Support is needed for the thin skins of a target drone's wing, behind the spar.

- Skins: ABS, 1.6 mm, bonded to stiff carbon spar caps. The sun heats them by 40 K; ABS grows by 90 millionths per kelvin.
- Chord: 316 mm at the root, 262 mm at the tip. At the root the caps end 115 mm behind the leading edge. The gap from there to the next support is 98 mm, and 107 mm at the aileron's root.
- From the midplane: the root rib ends at 109 mm and the end rib starts at 1,309. Between them ribs start at 263, 426 and 589 (9, 9 and 12 mm thick) and at 820, 1,024 and 1,140 (3 mm).
- A servo bay between 1,037 and 1,131 mm, measured at mid-chord, fills the lower 20 mm.
- The wing is built up on its lower skin, from above.
- One in each wing, 300 a year.

Held by the caps, a heated skin is strained by 40 × 0.00009 = 0.36 per cent. A flat panel 98 mm wide would buckle at about 0.10. At 53 per cent of the chord this stringer leaves 51 mm at the root, which raises that to 0.37. At the aileron's root 59 mm remain behind it, or 0.28: the skin may ripple there and needs a sun test.

Its load is small, so 3 mm plywood is enough. It stands from skin to skin, about 32 mm high at the root and 26.5 mm at the tip, and is 1.2 m long. Laser cutting follows the taper.

Slots in its lower half fit over the six ribs between root and end, so it drops in from above and sets their spacing.

From 1,035 to 1,135 mm only a bridge 5.5 mm high is left under the upper skin, over the servo. Rounded corners of 5 mm soften the change in section there.

CAD program (FreeCAD, mm):

```python
"""Front stringer. Stands from skin to skin; over the servo's bay only a bridge is left."""

import math
import FreeCAD as App
import Part
from FreeCAD import Vector

BOND = 0.1  # methacrylate adhesive between a skin and what it lies on
PLAY = 0.15  # each side of a tab in its slot
ROOT_Y, PANEL_Y = 100, 1312
ROOT_CHORD, END_CHORD, END_LEAD = 316, 262, -19  # END_LEAD: leading edge at PANEL_Y, against that of the root
WING_FOIL = (
    ((0, 0), (0.4, 1.1), (1.5, 2.2), (5, 4.2), (10, 6), (20, 7.9), (30, 8.5), (42, 8.4), (56, 7.4), (72, 5.3)),
    ((0, 0), (0.4, -1.1), (1.5, -2.1), (5, -3.4), (10, -4), (18, -4.2), (28, -3.9)),
)
AILERON_Y = 825
END_GAP = 1.5


def between(a, b, t):
    return a + (b - a) * t


def foil_side(side, chord, grow):
    """One side of a section, grown outward: its curved part as points (x, z), and the corner at the trailing edge."""
    sign = math.copysign(1, side[1][1])
    points = [Vector(x, z, 0) * (chord / 100) for x, z in side]
    tail = Vector(chord, 0, 0)
    last = (tail - points[-1]).normalize()
    ways = [Vector(0, sign, 0)]
    for a, b, c in zip(points, points[1:], points[2:]):
        before, after = b - a, c - b
        ways.append((before * (after.Length / before.Length) + after * (before.Length / after.Length)).normalize())
    ways.append(last)
    grown = [p + Vector(-w.y, w.x, 0) * (sign * grow) for p, w in zip([*points, tail], [*ways, last])]
    return grown[:-1], grown[-1], (ways[0], last)


def foil_curves(side, chord, grow):
    """The curves of one side, from the leading to the trailing edge: a smooth cubic spline, span by span, and a line."""
    points, corner, ways = foil_side(side, chord, grow)
    steps = [math.dist(a, b) for a, b in zip(side, side[1:])]
    speeds = [(b - a) * (1 / step) for a, b, step in zip(points, points[1:], steps)]

    # Tangents at the points, for equal curvature on both sides of each
    tangents = [ways[0] * speeds[0].Length, *speeds[1:], ways[1] * speeds[-1].Length]
    for _ in range(60):
        for i in range(1, len(points) - 1):
            h, k = steps[i - 1], steps[i]
            pull = (speeds[i - 1] * 3 - tangents[i - 1]) * k + (speeds[i] * 3 - tangents[i + 1]) * h
            tangents[i] = pull * (1 / (2 * (h + k)))

    poles = [
        [points[i], points[i] + tangents[i] * (step / 3), points[i + 1] - tangents[i + 1] * (step / 3), points[i + 1]]
        for i, step in enumerate(steps)
    ]
    poles.append([points[-1], corner])
    curves = []
    for p in poles:
        curve = Part.BezierCurve()
        curve.setPoles(p)
        curves.append(curve)
    return curves


def foil_z(side, chord, x, grow=-BOND):
    """Height of one side of a section, x behind its leading edge."""
    curve = next(curve for curve in foil_curves(side, chord, grow) if curve.value(1).x > x)
    low, high = 0, 1
    for _ in range(30):
        t = (low + high) / 2
        low, high = (t, high) if curve.value(t).x < x else (low, t)
    return curve.value(t).y


def wing_at(y):
    """Leading edge and chord, inside the skin, in the wing's axes."""
    t = (y - ROOT_Y) / (PANEL_Y - ROOT_Y)
    return END_LEAD * t, between(ROOT_CHORD, END_CHORD, t)


HORN_Y = 1075
SLEEVE_RIB_T, SLEEVE_BAY = 9, 154
RIBS = [*((ROOT_Y + k * (SLEEVE_RIB_T + SLEEVE_BAY), t) for k, t in enumerate((SLEEVE_RIB_T,) * 3 + (12,))), (AILERON_Y - END_GAP - 3, 3), (1024, 3), (1140, 3), (PANEL_Y - 3, 6)]  # inboard face, thickness
AILERON_RIB = 4  # the rib beside the aileron's root
STRINGERS, STRINGER_T, STRINGER_BRIDGE = [(53, 7), (68, AILERON_RIB), (82, AILERON_RIB)], 3, 5.5  # per cent of the chord, and the rib where each ends


def chord_x(y, share):
    lead, chord = wing_at(y)
    return lead + chord * share / 100


def sweep_at(share):
    """How far a line of the same share of the chord runs forward, for each millimetre outboard."""
    return (chord_x(ROOT_Y, share) - chord_x(PANEL_Y, share)) / (PANEL_Y - ROOT_Y)


LEDGE_Y = (-34, 60)


def rounded_box(xs, ys, r):
    """A box as thick as the stringer, with its upright edges rounded."""
    box = Part.makeBox(xs[1] - xs[0], ys[1] - ys[0], STRINGER_T, Vector(xs[0], ys[0], 0))
    upright = [e for e in box.Edges if e.BoundBox.ZLength > STRINGER_T / 2]
    return box.makeFillet(r, upright)


def stringer_edges(share, y):
    """Lower and upper edge of a stringer."""
    chord = wing_at(y)[1]
    return [foil_z(side, chord, chord * share / 100 + STRINGER_T / 2) for side in WING_FOIL[::-1]]


def stringer_mid(share, y):
    return sum(stringer_edges(share, y)) / 2


def half_lap(t, through, share, x, top):
    """The slot for a board of thickness t that crosses one of thickness through, open downward."""
    half = (t + through * sweep_at(share)) / 2 + PLAY
    return Part.makeBox(2 * half, 30, through, Vector(x - half, top - 30, 0))


def along_web(y, share):
    return y * math.hypot(1, sweep_at(share))


k = 0

share, end_rib = STRINGERS[k]
y0, y1 = sum(RIBS[0]) + PLAY, RIBS[end_rib][0] - PLAY
bay = [HORN_Y + LEDGE_Y[0] - 6, HORN_Y + LEDGE_Y[1]]

corners = [Vector(along_web(y, share), stringer_edges(share, y)[edge], 0) for y, edge in ((y0, 0), (y1, 0), (y1, 1), (y0, 1))]
web = Part.Face(Part.makePolygon([*corners, corners[0]])).extrude(Vector(0, 0, STRINGER_T))

cuts = [half_lap(t, STRINGER_T, share, along_web(y + t / 2, share), stringer_mid(share, y) + PLAY) for y, t in RIBS[1:end_rib]]
cuts.append(rounded_box([along_web(y, share) for y in bay], (-30, stringer_edges(share, bay[1])[1] - STRINGER_BRIDGE), 5))
stringer = web.cut(cuts).removeSplitter()

result = stringer
Part.show(result)
```
